This frame is the middle of a small servo's 28 x 13 mm body, between seams at heights 6.5 and 19.5 mm, and joins a motor and a position sensor below to gears above. With heights from the crowns of the screw heads, 0.3 mm below the base, and x from the body's centre, the motor (12 mm across, 10 mm over flats, 4 mm nose) has its face at 16.8 and x −6.5, and its pinion reaches 18.9; the sensor (9 mm square with 1.6 mm chamfered off each corner, 4 mm bush) has its face at 16.8 and x 7; fixed gear pins of 1.5 and 0.8 mm stand at x 0 and −6.6, with 10.9 mm wheels from 18.05 and 19.9 upward, hollowed underneath 3.5 and 3 mm wide up to 18.9 and 20.5; and the output's 4 mm hub turns at x 7, from 24.3 to 26.1, inside a 10.8 mm wheel that starts at 24 and has a 7 mm recess round the hub. The hub presses sideways with 48 N and down with 50 N at 26.1, four 1.4 mm screws pass at x ±12.4, y ±4.9, a lead 4 mm wide leaves under the lower edge at x 14, and 200,000 a year see dust and damp.

One piece must hold every axis in line, so it is an ABS moulding with a 1.05 mm deck across it. Motor and sensor push up from below between crush ribs set 0.08 mm closer than their flats, and their nose and bush centre in the deck.

The 0.8 mm pin stands almost over the motor's pinion, so a hood bridges the pinion and carries the pin. It is cut back so that the first wheel drops past. The pin seats are 1.48 and 0.788 mm, for a press fit.

The output's hub sits well above the deck. A pedestal with a 4.06 mm bore reaches up to it, and its flat top takes the 50 N. Three pairs of gussets brace it to the side and end walls against the 48 N. The side toward x 0 stays open, because the wheels on the 1.5 mm pin pass there. Pin seats and pedestal bore all open upward, so one mould half can form them together.

The part in CadQuery (millimetres):

```python
"""Middle case."""

from math import radians, tan
import cadquery as cq

LENGTH, WIDTH, CORNER_R = 28, 13, 0.7
WALL = 1.05
DRAFT = 0.5
LOWER_SEAM = 6.5
UPPER_SEAM = 19.5
SEAM_BREAK = 0.1
TONGUE_T, TONGUE_H, TONGUE_TAPER, TONGUE_PLAY, REBATE_DEPTH = 0.45, 0.5, 5, 0.1, 0.65
LONG_TONGUE, SHORT_TONGUE, END_TONGUE = 20, 2.5, 5
POST_R, POST_BLEND, INSIDE_R = 1.7, 0.4, 0.3
SCREW_X, SCREW_Y = 12.4, 4.9
SCREW_WAIST = 1.55
PINION_2, WHEEL_3, MODULE_2 = 9, 35, 0.3  # teeth, teeth, module
PINION_3, OUTPUT_WHEEL, MODULE_3 = 9, 26, 0.4
FACE_2 = 1.2
FACE_3 = 2.1
MIDDLE_X = 0
OUTPUT_X = MIDDLE_X + MODULE_3 * (PINION_3 + OUTPUT_WHEEL) / 2
END_X = MIDDLE_X - MODULE_2 * (PINION_2 + WHEEL_3) / 2
MOTOR_X = MIDDLE_X - 6.5  # centre distance of the motor's pinion and the first wheel
END_FLOAT = 0.2
FACE_GAP = 2 * END_FLOAT
DECK_UNDER, DECK_Z, END_BOSS_TOP, WEB_T = 16.8, 17.85, 20.5, 0.6
GEAR_2_Z = END_BOSS_TOP + WEB_T - FACE_2
HOOD_TOP = GEAR_2_Z - END_FLOAT
MIDDLE_BOSS_TOP = GEAR_2_Z - FACE_GAP - WEB_T
GEAR_3_Z = GEAR_2_Z + FACE_2 + FACE_GAP
OUTPUT_Z = GEAR_3_Z + FACE_3 + FACE_GAP
WELL_R = 5.58
GEAR_ROOM_R = 5.6
MIDDLE_BOSS_D = 3.1
HOOD_D, HOOD_CUT_R, END_BOSS_D, SHUT_OFF = 5.8, 5.55, 2.6, 2
MIDDLE_SEAT_D = 1.48
MIDDLE_PIN_Z = 17.2
END_SEAT_D = 0.788
END_PIN_Z = 19.4
PIN_CHAMFER = 0.1
LEAD_IN = 0.15
HUB_D = 4
HUB_PLAY = 0.06
GROOVE_DEPTH = 2.1
PEDESTAL_D, PEDESTAL_LEAD_IN, GUSSET_PITCH, GUSSET_TOP_R = 6.5, 0.25, 3.2, 5
PEDESTAL_TOP = OUTPUT_Z + GROOVE_DEPTH
MOTOR_D = 12
MOTOR_FLATS = 10
MOTOR_BOSS_D = 4
MOTOR_SHAFT_L = 2.1
RIB_CRUSH = 0.08
PILOT_PLAY = 0.02
MOTOR_PLAY = 0.15
PINION_L = 1.25
POT_W = 9
POT_BUSH_D = 4
POT_PLAY = 0.04
RIB_T, RIB_PITCH, MOTOR_RIB_L, POT_RIB_L, RIB_RAMP = 0.9, 4, 6, 4.5, 1
BULKHEAD_H = 4.5
SCREW_PLACES = [(i * SCREW_X, j * SCREW_Y) for i in (-1, 1) for j in (-1, 1)]
ROOM_L, ROOM_W = LENGTH - 2 * WALL, WIDTH - 2 * WALL
PINION_Z = DECK_UNDER + MOTOR_SHAFT_L - PINION_L
HOOD_UNDER = PINION_Z + PINION_L + MOTOR_PLAY


def level(z, x=0.0):
    return cq.Workplane("XY", origin=(x, 0, z))


def facing_down(z):
    return cq.Workplane(cq.Plane((0, 0, z), (1, 0, 0), (0, 0, -1)))


def lean(height, angle=DRAFT):
    return height * tan(radians(angle))


def cone(x, z, bottom_r, top_r, height):
    return cq.Workplane(obj=cq.Solid.makeCone(bottom_r, top_r, height, cq.Vector(x, 0, z)))


def room_outline(inset=0.0):
    """The inside of the case, with a screw post in each corner."""
    return (
        cq.Sketch()
        .rect(ROOM_L - 2 * inset, ROOM_W - 2 * inset)
        .push(SCREW_PLACES)
        .circle(POST_R, mode="s")
        .reset()
        .clean()
        .vertices()
        .fillet(POST_BLEND)
        .reset()
    )


def motor_outline(play=0.0):
    return (
        cq.Sketch()
        .circle(MOTOR_D / 2 + play)
        .rect(2 * MOTOR_D, MOTOR_FLATS + 2 * play, mode="i")
        .clean()
    )


def tongues(z, upper, height, play=0.0):
    """Tongues that locate a seam; with play, the rebates that take them. The upper ones stand between the wheels; the lower ones spare the lead."""
    inward, end_play = (INSIDE_R, TONGUE_PLAY) if play else (0, 0)
    thick, shift = TONGUE_T + play + inward, (TONGUE_T + play - inward) / 2
    return (
        level(z)
        .rarray(MIDDLE_X - END_X, ROOM_W + 2 * shift, 2 if upper else 1, 2)
        .rect((SHORT_TONGUE if upper else LONG_TONGUE) + 2 * end_play, thick)
        .pushPoints([(side * (ROOM_L / 2 + shift), 0) for side in ((-1, 1) if upper else (-1,))])
        .rect(thick, END_TONGUE + 2 * end_play)
        .extrude(height, taper=TONGUE_TAPER)
    )


def bore(d, start, end, lead_in=LEAD_IN, x=0.0):
    """A hole from height start to end, with a lead-in at its start."""
    r, way = d / 2, lead_in if end > start else -lead_in
    section = [(0, start), (r + lead_in, start), (r, start + way), (r, end), (0, end)]
    return (
        cq.Workplane("XZ")
        .polyline([(x + u, z) for u, z in section])
        .close()
        .revolve(360, (x, 0), (x, 1))
    )


def drafted_room(plane, outline, height, far=">Z"):
    """What a core leaves: the outline drawn out with draft, its far edges rounded."""
    return (
        plane.placeSketch(outline)
        .extrude(height, taper=DRAFT)
        .faces(far)
        .edges()
        .fillet(INSIDE_R)
    )


def gusset(thick, reach, top_reach, foot_z, knee_z, top_z):
    """A drafted rib along +x from the z axis. It joins a wall at reach up to knee_z, and slopes back from there."""
    sections = [
        level(z).rect(length, thick + 2 * lean(top_z - z), centered=(False, True)).val()
        for z, length in ((foot_z, reach), (knee_z, reach), (top_z, top_reach))
    ]
    return cq.Workplane(obj=cq.Solid.makeLoft(sections, True))


def rib_pair(gap, length):
    """Two facing ribs that hang from z = 0. Their flanks have draft; their faces, which grip, have none."""
    foot = -length - RIB_RAMP
    between = (
        cq.Workplane("YZ")
        .polyline([
            (-gap / 2, 0), (-gap / 2, -length), (-ROOM_W / 2, foot),
            (ROOM_W / 2, foot), (gap / 2, -length), (gap / 2, 0),
        ])
        .close()
        .extrude(RIB_T, both=True)
    )
    return facing_down(0).rect(RIB_T, WIDTH).extrude(length + RIB_RAMP, taper=DRAFT).cut(between)


def gear_way(r, top, draft):
    """What a wheel sweeps as it drops down the middle pin."""
    return cone(MIDDLE_X, DECK_Z, r, r + lean(top - DECK_Z, draft), top - DECK_Z)


def hood_hollow():
    """The room of the motor pinion. Its core pin shuts on the cavity's steel in the hood's window."""
    r, height = (MOTOR_BOSS_D + PILOT_PLAY) / 2, HOOD_UNDER - DECK_Z
    hollow = cone(MOTOR_X, DECK_Z, r, r - lean(height, SHUT_OFF), height)
    return hollow.cut(gear_way(HOOD_CUT_R, END_BOSS_TOP, SHUT_OFF))


def hood():
    height, boss_h = HOOD_TOP - DECK_Z, END_BOSS_TOP - HOOD_TOP
    return (
        cone(MOTOR_X, DECK_Z, HOOD_D / 2 + lean(height, SHUT_OFF), HOOD_D / 2, height)
        .union(cone(END_X, HOOD_TOP, END_BOSS_D / 2 + lean(boss_h, SHUT_OFF), END_BOSS_D / 2, boss_h))
        .cut(gear_way(HOOD_CUT_R, END_BOSS_TOP, SHUT_OFF))
    )


def pedestal():
    """Lower bearing and thrust seat of the output gear. Pairs of gussets brace it to three walls; it is open where the wheels on the 1.5 mm pin pass."""
    height, bore_r = PEDESTAL_TOP - DECK_Z, (HUB_D + HUB_PLAY) / 2
    seat = cone(OUTPUT_X, DECK_Z, PEDESTAL_D / 2 + lean(height), PEDESTAL_D / 2, height)
    for angle, wall in ((-90, ROOM_W / 2), (0, ROOM_L / 2 - OUTPUT_X), (90, ROOM_W / 2)):
        rib = gusset(WALL, wall - TONGUE_PLAY, GUSSET_TOP_R, DECK_Z, UPPER_SEAM, OUTPUT_Z - FACE_GAP)
        for side in (-1, 1):
            seat = seat.union(
                rib.translate((0, side * GUSSET_PITCH / 2, 0))
                .rotate((0, 0, 0), (0, 0, 1), angle)
                .translate((OUTPUT_X, 0, 0))
            )
    return (
        seat.cut(bore(2 * bore_r, PEDESTAL_TOP, OUTPUT_Z, PEDESTAL_LEAD_IN, OUTPUT_X))
        .cut(cone(OUTPUT_X, DECK_Z, bore_r - lean(OUTPUT_Z - DECK_Z), bore_r, OUTPUT_Z - DECK_Z))
        .cut(gear_way(GEAR_ROOM_R, PEDESTAL_TOP, DRAFT))
    )


def middle_case_room():
    """All that is cored from below: the room for motor and potentiometer, the motor's pilot and the inside of the hood."""
    height = DECK_UNDER - LOWER_SEAM
    # bulkhead under the middle pin
    bulkhead = (
        facing_down(DECK_UNDER)
        .center(MIDDLE_X, 0)
        .rect(WALL + RIB_T / 2, WIDTH)
        .extrude(BULKHEAD_H, taper=DRAFT)
    )
    room = (
        drafted_room(level(LOWER_SEAM), room_outline(), height)
        .cut(bulkhead)
        .union(drafted_room(level(LOWER_SEAM, MOTOR_X), motor_outline(MOTOR_PLAY), height))
    )

    # Crush ribs grip the flats of motor and potentiometer; each has a ramp at its foot
    for x, flats, length in ((MOTOR_X, MOTOR_FLATS, MOTOR_RIB_L), (OUTPUT_X, POT_W, POT_RIB_L)):
        ribs = rib_pair(flats - RIB_CRUSH, length)
        for side in (-1, 1):
            room = room.cut(ribs.translate((x + side * RIB_PITCH / 2, 0, DECK_UNDER)))
    return (
        room.union(bore(MOTOR_BOSS_D + PILOT_PLAY, DECK_UNDER, DECK_Z, x=MOTOR_X))
        .union(hood_hollow())
        .union(bore(POT_BUSH_D + POT_PLAY, DECK_UNDER, DECK_Z, x=OUTPUT_X))
    )


height, well = UPPER_SEAM - LOWER_SEAM, UPPER_SEAM - DECK_Z
case = (
    level(LOWER_SEAM)
    .placeSketch(cq.Sketch().rect(LENGTH, WIDTH).vertices().fillet(CORNER_R).reset())
    .extrude(height, taper=DRAFT)
    .faces("|Z")
    .edges()
    .chamfer(SEAM_BREAK)
)

# Gear deck
boss_h = MIDDLE_BOSS_TOP - DECK_Z
case = (
    case.cut(drafted_room(facing_down(UPPER_SEAM), room_outline(lean(height)), well, "<Z"))
    .cut(gear_way(WELL_R - lean(well), UPPER_SEAM, DRAFT))
    .union(cone(MIDDLE_X, DECK_Z, MIDDLE_BOSS_D / 2 + lean(boss_h, SHUT_OFF), MIDDLE_BOSS_D / 2, boss_h))
    .union(tongues(UPPER_SEAM, True, TONGUE_H))
    .union(hood())
    .union(pedestal())
    .cut(middle_case_room())
)

# Pin seats, rebates and screw holes
case = (
    case.cut(bore(MIDDLE_SEAT_D, MIDDLE_BOSS_TOP, MIDDLE_PIN_Z, PIN_CHAMFER, MIDDLE_X))
    .cut(bore(END_SEAT_D, END_BOSS_TOP, END_PIN_Z, PIN_CHAMFER, END_X))
    .cut(tongues(LOWER_SEAM, False, REBATE_DEPTH, TONGUE_PLAY))
)
waist_r = SCREW_WAIST / 2
mouth_r = waist_r + lean(height / 2)
screw_hole = cone(0, LOWER_SEAM, mouth_r, waist_r, height / 2).union(
    cone(0, LOWER_SEAM + height / 2, waist_r, mouth_r, height / 2)
)
for x, y in SCREW_PLACES:
    case = case.cut(screw_hole.translate((x, y, 0)))

result = case
```
